Each ear of a robot-shaped desk speaker ends in a grey metallic disc on which a lightning bolt glows. The disc is glued to a flat translucent lens that lies 1.15 mm below the ear's rim, in a round recess of 42.7; blue light reaches the lens through a window of 28 on the same centre, and the lens will be shaped to fill whatever opening the disc has. Left and right bolts must mirror each other, fingers will touch the surface, and with two in every speaker the need is 200,000 a year.

A flat part with a metal look, wanted in such numbers, suits stamping. Aluminium 5052-H32 blanks cleanly and takes a grey anodised finish that stands up to fingers. Painted plastic would need a mould and still look like paint.

The disc is 42.4 across, which leaves 0.15 a side in the recess. At 0.5 thick it lies about 0.6 below the rim, so the edge can't be caught or lifted.

The bolt is about 21.5 high and stays inside the 28 window, so its tips are lit too. Its corners are rounded to 0.35, since a punch with sharp points would chip.

One compound die pierces the bolt and blanks the disc in the same stroke, which keeps the bolt centred. Turned over, the disc shows the mirrored bolt, so one part serves both ears. Either face may then be the visible one, so the discs are tumbled to remove burrs and anodised on both sides.

The model, in CadQuery:

```python
"""Ear disc."""

import cadquery as cq

DISC_R = 21.2
DISC_T = 0.5
BOLT_TIP, BOLT_BARB, BOLT_WAIST = (2.6, 11.8), (6.7, 0.9), (0.7, 0.9)
BOLT_CORNERS = [(way * x, way * y) for way in (1, -1) for x, y in (BOLT_TIP, (-BOLT_BARB[0], -BOLT_BARB[1]), (-BOLT_WAIST[0], -BOLT_WAIST[1]))]
BOLT_ROUND = 0.35

bolt = cq.Workplane("XY").polyline(BOLT_CORNERS).close().extrude(DISC_T).edges("|Z").fillet(BOLT_ROUND)

result = cq.Workplane("XY").circle(DISC_R).extrude(DISC_T).cut(bolt)
```
